This core links a milling spindle's drawbar to four gripper fingers, and knocks the tool loose. Distances run forward from the shim on the drawbar's end.

- Drawbar: M12 × 1.25 thread, 17 mm deep, with a 4 mm hole bringing air at 6 bar.
- Shaft: 25 mm bore. The whole gripper is screwed in and out from the front through a 25.3 mm throat.
- Fingers: bore 15.4 mm, with rear hooks of 11 mm bore from 7 to 17 mm. They hang on the core by the hooks' front faces. To open they tip, and the hooks move 0.7 mm toward the axis. The slits between them are 3.2 mm wide; 3 × 8 mm spring pins at 21.5 mm keep them spaced.
- Pull stud: clamped, its end is at 39 mm. The drawbar then moves 5 mm forward and must push it 0.7 mm, with air still flowing.

Pull is 8,800 N and push up to 4,800 N, for a million changes. Build rate: 400 a year.

The whole tool pull passes through this core, a million times. It is turned from 42CrMo4, drilled, hardened and ground.

The neck inside the finger hooks is the weakest section. At 9.5 mm with a 4 mm air hole it carries 8,800 N / 58 mm² = 151 MPa. It leaves 0.75 mm a side, just enough for the hooks to tip inward by 0.7 mm. A 0.6 mm radius under the head keeps a crack from starting there. The neck's other end, at the flange, carries the same 151 MPa, and the thread relief behind the flange 8,800 N / 69.1 mm² = 127 MPa. From a sharp corner a crack could start at either within the million changes, so the neck's rear corner and both corners of the relief have the same 0.6 mm radius. At the neck it ends 0.4 mm short of the clamped hooks. Behind the flange it is 11.4 mm across, less than the M12 thread, so the shim still lies flat.

The head is 15.3 mm across and fills the fingers' bore. Its front face stands at 34.7 mm, 4.3 mm from the clamped stud, so a 5 mm stroke pushes the stud 0.7 mm. A slot 3 mm wide and 2 mm deep across this face leads the air out to the slits when the stud covers the hole.

A 24.9 mm flange guides the core in the shaft and still passes the throat. A 6 mm hex socket in front lets a long key screw it in. Four holes 4 mm deep take the spring pins.

The model, in CadQuery:

```python
"""Gripper core.

The front face lies on z = 0 and z runs to the rear, so the shim lies against z = 34.7.
PIVOT_AT, FINGER_TO, GUIDE_AT and EJECTOR_AT count rearward from the front of the pull stud's knob, 46 mm ahead of the shim.
"""

import math

import cadquery as cq

RUN = 0.05
EDGE = 0.5
STUD_SHOULDER = 28
STUD_L = 35
RELEASE = 5
KNOCK_OUT = 0.7
GRIP_BORE = 25
FINGER_BORE = 15.4
PIVOT_AT = 29
FINGER_TO = 39
ROOT_R = 0.6
GUIDE_D = 3
GUIDE_DEEP = 4
GUIDE_AT = 24.5
GUIDE_ANGLES = range(45, 360, 90)
EJECTOR_AT = STUD_L - STUD_SHOULDER + RELEASE - KNOCK_OUT
CORE_HEAD_L = PIVOT_AT - EJECTOR_AT
CORE_BODY_AT = FINGER_TO + 1 - EJECTOR_AT
CORE_HEAD_D, NECK_D, CORE_BODY_D, CORE_BODY_L = FINGER_BORE - 2 * RUN, 9.5, GRIP_BORE - 2 * RUN, 6
BAR_THREAD = (12, 1.25)
CORE_STUD_L = 16
CORE_RELIEF = (10.2, 2.5)
BLAST_D = 4
CORE_SHOULDER_AT = CORE_BODY_AT + CORE_BODY_L
CORE_L = CORE_SHOULDER_AT + CORE_STUD_L
SOCKET_AF, SOCKET_DEEP, SOCKET_PILOT, BLAST_SLOT_W, BLAST_SLOT_DEEP = 6, 7, (6.1, 8.5), 3, 2

plunger = (
    cq.Workplane("XZ")
    .moveTo(0, 0)
    .lineTo(CORE_HEAD_D / 2 - 1, 0)
    .lineTo(CORE_HEAD_D / 2, 1)
    .lineTo(CORE_HEAD_D / 2, CORE_HEAD_L - ROOT_R)
    .lineTo(CORE_HEAD_D / 2 - ROOT_R, CORE_HEAD_L)
    .lineTo(NECK_D / 2 + ROOT_R, CORE_HEAD_L)
    .tangentArcPoint((-ROOT_R, ROOT_R), relative=True)
    .lineTo(NECK_D / 2, CORE_BODY_AT - ROOT_R)
    .tangentArcPoint((ROOT_R, ROOT_R), relative=True)
    .lineTo(CORE_BODY_D / 2 - EDGE, CORE_BODY_AT)
    .lineTo(CORE_BODY_D / 2, CORE_BODY_AT + EDGE)
    .lineTo(CORE_BODY_D / 2, CORE_SHOULDER_AT - EDGE)
    .lineTo(CORE_BODY_D / 2 - EDGE, CORE_SHOULDER_AT)
    .lineTo(CORE_RELIEF[0] / 2 + ROOT_R, CORE_SHOULDER_AT)
    .tangentArcPoint((-ROOT_R, ROOT_R), relative=True)
    .lineTo(CORE_RELIEF[0] / 2, CORE_SHOULDER_AT + CORE_RELIEF[1] - ROOT_R)
    .tangentArcPoint((ROOT_R, ROOT_R), relative=True)
    .lineTo(BAR_THREAD[0] / 2, CORE_SHOULDER_AT + CORE_RELIEF[1])
    .lineTo(BAR_THREAD[0] / 2, CORE_L - 1)
    .lineTo(BAR_THREAD[0] / 2 - 1, CORE_L)
    .lineTo(0, CORE_L)
    .close()
    .revolve(360, (0, 0, 0), (0, 1, 0))
)

plunger = plunger.cut(cq.Workplane("XY").circle(BLAST_D / 2).extrude(CORE_L))
plunger = plunger.cut(cq.Workplane("XY").circle(SOCKET_PILOT[0] / 2).extrude(SOCKET_PILOT[1]))

# for a hex key that reaches in through the throat
plunger = plunger.cut(cq.Workplane("XY").polygon(6, SOCKET_AF / math.cos(math.pi / 6)).extrude(SOCKET_DEEP))

# lets the air past the stud's end
blast_slot = cq.Workplane("XY").box(GRIP_BORE, BLAST_SLOT_W, 2 * BLAST_SLOT_DEEP)
plunger = plunger.cut(blast_slot.rotate((0, 0, 0), (0, 0, 1), GUIDE_ANGLES[0]))

guide_hole = (
    cq.Workplane("YZ", origin=(CORE_HEAD_D / 2, 0, GUIDE_AT - EJECTOR_AT))
    .circle(GUIDE_D / 2)
    .extrude(-GUIDE_DEEP)
)
for angle in GUIDE_ANGLES:
    plunger = plunger.cut(guide_hole.rotate((0, 0, 0), (0, 0, 1), angle))

result = plunger
```
